- Lowest of three number wheels in a pipette: one turn is 10 µL, to be read to 0.25 µL or better. Heights in mm from its underside.
- Shaft: a Ø8 steel screw that turns it and slides through it. The keyway is a round groove, Ø3, centred 4.7 from the axis.
- Next wheel: underside at 6.05, with a gate stub under 0.6 long, within 5.3 of the axis.
- Carry pinion: axis 9.8 away, 8 teeth, module 0.7. Four long teeth start at 3.6, four short ones between them at 5.2; all end at 7.05. It must turn a quarter as the reading falls below 0, and be blocked otherwise.
- From above, at reading 0: keyway at 0°, window at 90°, pinion at 270°. Falling readings turn clockwise.
- Fixed posts stand 7.7 from the axis, on a deck 0.05 below. So does a pointer for the ticks, at 90°, which ends at 1.05. A recess in the deck, 0.6 deep and 5.3 in radius, takes this wheel's own gate stub.
- Damp air, 4 to 40 °C; 50,000 a year.

Fifty ticks on a Ø15 drum stand 0.94 mm apart and are worth 0.2 µL each, finer than the 0.25 µL asked.

The same drum blocks the pinion. It reaches up to 4.7 mm, so two long pinion teeth lie against it and cannot turn. An 18° notch, from 3.1 to 4.7 mm, lets one long tooth through. Two gear teeth flank the notch, rise to 6 mm and push the pinion on by two of its eight teeth. The notch is centred at 288°, one tooth pitch before the pinion, so the carry starts as the reading leaves zero. The drum ends 0.5 mm below the short teeth and never touches them.

The bore is Ø8.08 at its narrow end. A Ø2.84 key, 3 mm tall, slides in the groove. A recess in the top, 0.6 mm deep, clears the next wheel's gate stub.

Acetal slides dry and hardly swells. The mould parts on the drum: ticks open downward, notch and teeth upward. Digits are pad-printed.

CAD program (CadQuery, mm):

```python
"""Units wheel: a key and ticks below, a notch and two gear teeth above."""

from math import acos, cos, pi, radians, sin, tan
import cadquery as cq

SCREW_D = 8
KEYWAY_D = 3
KEYWAY_R = 3.2
KEYWAY_X = KEYWAY_R + KEYWAY_D / 2
MODULE = 0.7
WHEEL_TEETH = 20
BACKLASH = 0.12
WHEEL_R = 7.5
WHEEL_ROOT = 6.1
WHEEL_H = 6
NOTCH_FROM, DRUM_TO = 3.1, 4.7
GATE_WELL_R, GATE_WELL_H = 5.3, 0.6  # a recess in the top, in which the gate vestige of the wheel above runs
TICKS = 50
TICK_W = 0.3
TICK_L = 1.4


def tooth(teeth, root, tip):
    """An involute tooth along +x, radial below the base circle."""
    pitch = MODULE * teeth / 2
    base = pitch * cos(radians(20))

    def flank(r, side=1):
        roll = [tan(a) - a for a in (radians(20), acos(min(base / r, 1)))]
        angle = (pi * MODULE / 2 - BACKLASH) / (2 * pitch) + roll[0] - roll[1]
        return r * cos(angle), side * r * sin(angle)

    middle = (base + tip) / 2
    return (
        cq.Workplane("XY", origin=(0, 0, NOTCH_FROM))
        .moveTo(root - 0.5, 0)
        .lineTo(*flank(root - 0.3))
        .lineTo(*flank(base))
        .threePointArc(flank(middle), flank(tip))
        .threePointArc((tip, 0), flank(tip, -1))
        .threePointArc(flank(middle, -1), flank(base, -1))
        .lineTo(*flank(root - 0.3, -1))
        .close()
    )


step = 360 / WHEEL_TEETH
cog = tooth(WHEEL_TEETH, WHEEL_ROOT, WHEEL_R - 0.05).extrude(WHEEL_H - NOTCH_FROM)
carry = -90 + step  # the carry begins as the reading falls below 0

# notch for the pinion's long tooth
notch = (
    cq.Workplane("XY", origin=(0, 0, NOTCH_FROM))
    .polyline([(0, 0)] + [
        ((WHEEL_R + 1) * cos(radians(carry + a)), (WHEEL_R + 1) * sin(radians(carry + a)))
        for a in (-step / 2, step / 2)
    ])
    .close()
    .extrude(DRUM_TO - NOTCH_FROM)
)
ticks = (
    cq.Workplane("XY")
    .polarArray(WHEEL_R, 90, 360, TICKS)
    .rect(TICK_W, TICK_W)
    .extrude(TICK_L)
)
bore = cq.Workplane(obj=cq.Solid.makeCone(SCREW_D / 2 + 0.04, SCREW_D / 2 + 0.1, WHEEL_H))
key = cq.Workplane("XY").center(KEYWAY_X, 0).circle(KEYWAY_D / 2 - 0.08).extrude(3)
gate_well = (
    cq.Workplane("XY", origin=(0, 0, WHEEL_H - GATE_WELL_H))
    .circle(GATE_WELL_R)
    .extrude(GATE_WELL_H)
)

wheel = (
    cq.Workplane("XY")
    .circle(WHEEL_R)
    .extrude(DRUM_TO)
    .cut(notch)
    .union(cq.Workplane("XY").circle(WHEEL_ROOT).extrude(WHEEL_H))
)
for angle in (carry - step / 2, carry + step / 2):
    wheel = wheel.union(cog.rotate((0, 0, 0), (0, 0, 1), angle))

result = wheel.cut(ticks).cut(bore).union(key).cut(gate_well)
```
